- Joins two fins to the end of a drone's tail boom and receives the stowed recovery hook.
- Datum: the boom's axis at its rear end. y aft, z up.
- Boom: 30 mm tube, 1 mm wall, with a slot in its top, 4 mm wide and 8 mm long, open at the end.
- Fins: rise 44 degrees to each side from y 49, z -6, where their hinge lines meet. Their 1 mm shells begin 30 mm out. Section there: symmetrical four-digit NACA, 161 mm chord from y -83, 14 % thick. It tapers to 140 mm from y -61 at 135 mm out. A 1 mm web closes each shell 5.8 mm ahead of the hinge line. The fins reach 275 mm out, and end in upright tips 38 mm high. Hinge wires are 2 mm, and servo leads come through the boom.
- Stowed hook rod: 8 mm, axis at z -37. Two 1.5 mm wire forks, 12 mm across their backs, at y -75 and -20, z -19 centre it, and a rubber foot at y 51, 10 mm across and 3 mm thick, stops it.
- Tail lamp: 8 mm stem, 12 mm long, z -4, facing aft.
- Loads: 15 N of air force on each fin, 15 g forward.
- Rain. 60 a year.

Boom socket, two angled fin stubs and the hook's rests all meet here. Printed in PA12, they are one piece, and the 44 degrees can't be set wrongly in assembly.

The body is 35 mm across and takes 90 mm of the boom in a 30.2 mm bore, which leaves a wall of 2.4 mm and a long glue joint. A key in the bore enters the boom's slot, so the fins come out level.

Each stub carries the fin's section out to 30 mm. From there a spigot 10 mm long fits inside the fin's shell and is glued. The air force bends it with only about 15 N x 0.13 m = 2 N m. Each stub has a 6 mm way for the leads and a blind bore for the hinge wire.

Rain that runs down inside the fins leaves through the part. Without a drain the hollow in each spigot, 14 mm deep and 72 mm long, would hold about 6 ml, and a round hole from it would still leave about 0.9 ml above the spigot's lower rim, against the fin's shell. So a slot 3 mm wide runs through the underside of each spigot and stub, from the spigot's end to the hollow's floor, 26 mm out. The fin's shell covers it down to 30 mm, and the last 4 mm are open; the slot is kept free of glue. What runs down the leads' ways would stay in the boom, so the body has a 3 mm drain through its bottom at y 25, straight below them.

Underneath, two blocks with grooves hold the wire forks and a post carries the rubber foot. The upper half of the stowed rod lies between two skids, 18 mm apart; its lower 4 mm stand out below them. The lamp's stem goes into the rear end.

The part in CadQuery (millimetres):

```python
"""Tail root, in the aircraft's coordinates: x to the left, y aft, z up. The brief's datum, the boom's axis at its rear end, lies at (0, 1425, 170)."""

import math
import cadquery as cq

SIDES = (1, -1)
BOND = 0.15  # glue line
LEAD_IN = 0.4  # chamfer at the mouth of a fit
SHOULDER = 10
WAY_Y = -20
HINGE_WIRE = 2
PUSHROD_D = 1.5
BOOM_D = 30
BOOM_Z = 170
BOOM_Y = (965, 1425)
BOOM_KEY = (4, 8)
FIN_ROOT = 30
FIN = ((FIN_ROOT, -132, 161), (135, -110, 140))  # plan rows: x, leading edge, chord
FIN_THICKNESS = 0.14
FIN_AT, DIHEDRAL, FIN_WALL, FIN_END = (0, 1474, 164), 44, 1, -5.8
TAIL_D, TAIL_Y = 35, (1335, 1516)
SKID = [(1420, 158, 0), (1462, 133, 12), (1498, 135, 8), (1508, 160, 0)]
SKID_X, BUFFER_Y, FORKS_Y, FORK_Z, TAIL_LAMP = (9, 12), 1476, (1350, 1405), 151, (8, 34)
HOOK_Z = 133
HOOK_ROD_D = 8


def block(xs, ys, zs):
    middle = tuple(sum(span) / 2 for span in (xs, ys, zs))
    return cq.Workplane("XY", origin=middle).box(*(abs(b - a) for a, b in (xs, ys, zs)))


def post(d, start, end):
    start, end = cq.Vector(start), cq.Vector(end)
    along = end - start
    return cq.Workplane(cq.Plane(start, normal=along)).circle(d / 2).extrude(along.Length)


def both(half):
    return -half, half


def outline(workplane, corners):
    """A closed polygon with round corners (u, v, radius); the first corner is sharp."""
    path = workplane.moveTo(*corners[0][:2])
    for before, (u, v, r), after in zip(corners, corners[1:], corners[2:] + corners[:1]):
        if not r:
            path = path.lineTo(u, v)
            continue
        p = cq.Vector(u, v)
        a = (p - cq.Vector(*before[:2])).normalized()
        b = (cq.Vector(*after[:2]) - p).normalized()
        half = a.getAngle(b) / 2
        start, end = p - a * (r * math.tan(half)), p + b * (r * math.tan(half))
        middle = p + (b - a).normalized() * (r / math.cos(half) - r)
        path = path.lineTo(start.x, start.y).threePointArc((middle.x, middle.y), (end.x, end.y))
    return path.close()


def foil_z(u, chord, side):
    """Height of the upper (1) or lower (-1) face at the share u of the chord: a four-digit NACA section with a blunt edge."""
    half = 5 * FIN_THICKNESS * (0.2969 * u ** 0.5 - 0.126 * u - 0.3516 * u ** 2 + 0.2843 * u ** 3 - 0.1036 * u ** 4)
    return side * half * chord + side * 0.45 * u ** 4


def station(x):
    """x, leading edge and chord there."""
    a, b = FIN
    return tuple(u + (v - u) * (x - a[0]) / (b[0] - a[0]) for u, v in zip(a, b))


def foil_edge(row, side, inset, aft):
    x, lead, chord = row
    points = [cq.Vector(x, lead + inset, 0)]
    for k in range(1, 13):
        u = aft * (k / 12) ** 2
        z = foil_z(u, chord, side)
        slope = (foil_z(u + 1e-5, chord, side) - z) / (1e-5 * chord)
        inward = cq.Vector(0, slope, -1).normalized() * side
        points.append(cq.Vector(x, lead + u * chord, z) + inward * inset)
    ends = [cq.Vector(0, 0, side * abs(points[1].z)), (points[-1] - points[-2]) * 1.04]
    return cq.Edge.makeSpline(points, tangents=ends, parameters=list(range(13)), scale=False)


def foil_wire(row, inset=0):
    """A whole section. Inner sections stop short of the trailing edge."""
    aft = 0.86 if inset > 0 else 1
    upper, lower = (foil_edge(row, s, inset, aft) for s in SIDES)
    return cq.Wire.assembleEdges([upper, cq.Edge.makeLine(upper.endPoint(), lower.endPoint()), lower])


def panel(xs, inset=0):
    """A fin between two stations."""
    return cq.Workplane(obj=cq.Solid.makeLoft([foil_wire(station(x), inset) for x in xs], True))


def at_fins(part):
    """Places a part of a fin's frame at one fin, and its other hand at the other."""
    placed = part.rotate((0, 0, 0), (0, 1, 0), 180 + DIHEDRAL).translate(FIN_AT)
    return placed.mirror("YZ", union=True)


r, (front, back) = TAIL_D / 2, TAIL_Y

spigot = panel((FIN_ROOT - 1, FIN_ROOT + SHOULDER), FIN_WALL + BOND).intersect(
    block((FIN_ROOT - 5, FIN_ROOT + SHOULDER + 5), (-150, FIN_END - FIN_WALL - 0.5), both(30))
)
stub = (
    panel((12, FIN_ROOT))
    .union(spigot)
    .cut(block((FIN_ROOT - 4, FIN_ROOT + SHOULDER), (-108, -36), both(4.8)))
    .cut(block((FIN_ROOT - 4, FIN_ROOT + SHOULDER), (-85.5, -82.5), (0, 13)))  # drains fin and hollow through the underside; the fin's shell leaves its last 4 mm open
    .cut(post(HINGE_WIRE + 0.2, (FIN_ROOT - 8.2, 0, 0), (FIN_ROOT + 1, 0, 0)))
)

root = outline(
    cq.Workplane("XY", origin=(0, 0, BOOM_Z)),
    [(0, front, 0), (r - 1.5, front, 0), (r, front + 12, 20), (r, back - 14, 40), (r - 6, back, 4), (0, back, 0)],
).revolve(360, (0, 0), (0, 1))
root = root.union(at_fins(stub))

# the stowed hook lies between the two skids
skid = outline(cq.Workplane("YZ", origin=(SKID_X[0], 0, 0)), SKID).extrude(SKID_X[1] - SKID_X[0])
root = root.union(skid).union(skid.mirror("YZ"))
root = root.union(post(11, (0, BUFFER_Y, HOOK_Z + HOOK_ROD_D / 2 + 3.1), (0, BUFFER_Y, BOOM_Z - 10)))

for y in FORKS_Y:
    root = (
        root.union(block(both(7.5), (y - 2.5, y + 2.5), (FORK_Z - 5, BOOM_Z - 10)))
        .cut(post(PUSHROD_D + 0.1, (-8, y, FORK_Z), (8, y, FORK_Z)))  # the fork is bedded in this groove
        .cut(block(both(8), (y - 0.8, y + 0.8), (FORK_Z - 6, FORK_Z)))
    )

# the boom's seat with its lead-in, and the hollow behind it
seat = (BOOM_D + 0.2) / 2
hollow = (
    cq.Workplane("XY", origin=(0, 0, BOOM_Z))
    .polyline([
        (0, front),
        (seat + LEAD_IN, front),
        (seat, front + LEAD_IN),
        (seat, BOOM_Y[1]),
        (BOOM_D / 2 - 1, BOOM_Y[1]),
        (BOOM_D / 2 - 1, back - 14),
        (0, back - 14),
    ])
    .close()
    .revolve(360, (0, 0), (0, 1))
)
root = root.cut(hollow)

# the key enters the slot in the end of the boom
w, length = BOOM_KEY
key = (
    cq.Workplane("XY", origin=(0, BOOM_Y[1] - (length - w) / 2, BOOM_Z + BOOM_D / 2 - 2))
    .slot2D(length - 0.5 + w - 0.2, w - 0.2, 90)
    .extrude(2.6)
)
root = root.union(key)

ways = at_fins(post(6, (8, WAY_Y - 4, 0), (FIN_ROOT + SHOULDER, WAY_Y - 4, 0)))  # for the servos' leads
drain_y = FIN_AT[1] + WAY_Y - 4
root = (
    root.cut(ways)
    .cut(post(TAIL_LAMP[0] + 0.2, (0, front, BOOM_Z - 4), (0, back + 1, BOOM_Z - 4)))
    .cut(post(3, (0, drain_y, BOOM_Z), (0, drain_y, BOOM_Z - r - 1)))  # drain, straight below the leads' ways
)

result = root
```
